In a 200 V motor with one coil on each stator tooth, something must keep each side of a coil from the steel and from the next coil. Radii are measured from the motor's axis along the tooth.

- Tooth: 10.5 mm wide with flat flanks; the back of its shoe is at 30.5 mm and the slot's floor at 51 mm.
- The slot's middle lies 15° from the tooth's centre line; the next coil has the other half.
- The slot is open to the bore by 4 mm, and no wire may get out there.
- Core: 160 mm long. Insulating caps 4 mm high continue the tooth at both ends.
- Coil side: 30 wires of 1.4 mm, about 1.5 mm over the enamel, wound on the tooth while the core is opened out flat on hinges in its yoke. The core is then rolled shut.
- At least 3 mm of surface path from coil to core at the ends.
- Winding at about 127 °C, class F.
- 72,000 a year.

One constant section can do all of this, so I extrude it in PPSU, which stands the winding's heat, and cut it to length. The 0.5 mm wall runs over half the slot's mouth, along the shoe, flank and floor, then back down the slot's middle. Two liners in a slot thus close the mouth and put 1 mm of plastic between neighbouring coils, except at their seams.

A 0.8 mm seam stays open beside the shoe. The flap along the slot's middle has to be bent aside there for winding and laid back afterwards, which is still to be tried. The two seams in a slot face each other, so there only about 1 mm of air and the enamel part the coils, though a 1.5 mm wire can't pass. The corners are 0.3 mm inside.

Thirty wires at 1.5 mm pitch need 68 mm², and the wall leaves room for that. The length is 166 mm, so 3 mm stands out at each end; with the wall's own 0.5 mm that makes a surface path of 3.5 mm. At 165 mm the path would only just reach 3 mm, and a liner that sits 0.3 mm off centre would have 2.7 mm at one end; this one still has 3.2 mm. The end caps back these cuffs.

From shoe to floor the liner is 20.3 mm wide. At 20.5 mm, just the slot's own size, one that is extruded 0.1 mm over wouldn't slide in flat. The wires still have about 89 mm².

The model, in FreeCAD:

```python
"""Slot liner. Wraps one side of a coil, and so also parts it from the next phase; it is centred on the core's length."""

import math
import FreeCAD as App
import Part
from FreeCAD import Vector

TEETH = 12
CORE_L = 160
TOOTH_W = 10.5
SHOE_X = 30.5
YOKE_X = 51
LINER_T, LINER_R, LINER_CUFF, LINER_SEAM, LINER_PLAY = 0.5, 0.3, 3, 0.8, 0.05  # the cuff at each end makes 3.5 of creepage to the core
LINER_SLIDE = 0.1  # play at the shoe and at the slot's floor, so that the liner slides in
LINER_L = CORE_L + 2 * LINER_CUFF


def tan(angle):
    return math.tan(math.radians(angle))


def outline(points, z=0):
    """A face through points (u, v); a third number rounds that corner."""
    places = [Vector(p[0], p[1], z) for p in points]
    corners = []
    for i, (u, v, *radius) in enumerate(points):
        corner = places[i]
        if not radius:
            corners.append([corner])
            continue
        r = radius[0]
        before = (places[i - 1] - corner).normalize()
        after = (places[(i + 1) % len(places)] - corner).normalize()
        inward = (before + after).normalize()
        half = before.getAngle(after) / 2
        setback = r / math.tan(half)
        corners.append([corner + before * setback, corner + inward * (r / math.sin(half) - r), corner + after * setback])

    edges = []
    for i, corner in enumerate(corners):
        edges.append(Part.LineSegment(corners[i - 1][-1], corner[0]).toShape())
        if len(corner) == 3:
            edges.append(Part.Arc(*corner).toShape())
    return Part.Face(Part.Wire(edges))


HALF_PITCH = 180 / TEETH


def liner_face(depth):
    """A face of the liner on one flank of a tooth, which runs along x: over the slot's mouth, along shoe, tooth and yoke, and back down the slot's middle."""
    middle = lambda x: x * tan(HALF_PITCH) - LINER_PLAY
    back, floor = SHOE_X + LINER_SLIDE, YOKE_X - LINER_SLIDE
    shoe, flank, yoke, tip, bend = back + depth, TOOTH_W / 2 + depth, floor - depth, back + LINER_T + LINER_SEAM, LINER_R + LINER_T - depth
    flap = depth / math.cos(math.radians(HALF_PITCH))
    return [(shoe, middle(back)), (shoe, flank, bend), (yoke, flank, bend), (yoke, middle(yoke) - flap, bend), (tip, middle(tip) - flap)]


liner = outline([*liner_face(0), *liner_face(LINER_T)[::-1]], -LINER_L / 2).extrude(Vector(0, 0, LINER_L))

result = liner
Part.show(result)
```
